Four M6 button-head screws, on a 58 mm circle, clamp a carbon-fibre propeller to its motor. Something must keep their heads, 10.5 mm across, from crushing the hub. The hub is 80 mm in diameter with a 30 mm bore, and its flat outer face has a 44 mm recess round that bore. Each screw is tightened to 5 kN, so that friction carries the motor's 50 N m. The assembly turns at up to 2,400 rpm in sun and rain, so it must not upset the balance. We need 400 a year.

A bare screw head bears on only some 52 mm² round its hole, and at 5 kN that puts 95 MPa on the laminate. One ring under all four heads spreads the load. With 76 mm outside, less the hub's 44 mm recess and four holes, it bears on 2,880 mm², so the average falls to 4 × 5,000 / 2,880 = 6.9 MPa.

The ring must be stiff enough to pass the load outward from the heads, yet light. 6061-T6, 3.04 mm thick, does both, and anodising protects it from the weather.

The outside stays 2 mm inside the hub's edge, so the ring never overhangs the carbon. The bore matches the hub's. The screw holes are 6.6 mm.

The shape is the same in every quarter turn, so it is balanced as cut and can go on either way up. A flat ring needs only laser cutting and deburring before it is anodised.

CAD program (FreeCAD, mm):

```python
"""Propeller plate."""

import math
import FreeCAD as App
import Part
from FreeCAD import Vector

PLATE = 3.04
CLEAR = {3: 3.4, 4: 4.5, 5: 5.5, 6: 6.6, 8: 9}
PROP_PCD = 58
PROP_PLATE = (76, 30)


def ring(pcd, count, start=0):
    return [(pcd / 2 * math.cos(a), pcd / 2 * math.sin(a)) for a in (math.radians(start + 360 * k / count) for k in range(count))]


def punch(plate, centres, d):
    return plate.cut([Part.makeCylinder(d / 2, PLATE, Vector(x, y, 0)) for x, y in centres])


PROP_SCREWS = ring(PROP_PCD, 4, 45)


def propeller_plate():
    plate = Part.makeCylinder(PROP_PLATE[0] / 2, PLATE)
    plate = punch(plate, [(0, 0)], PROP_PLATE[1])
    return punch(plate, PROP_SCREWS, CLEAR[6])


result = propeller_plate()
Part.show(result)
```
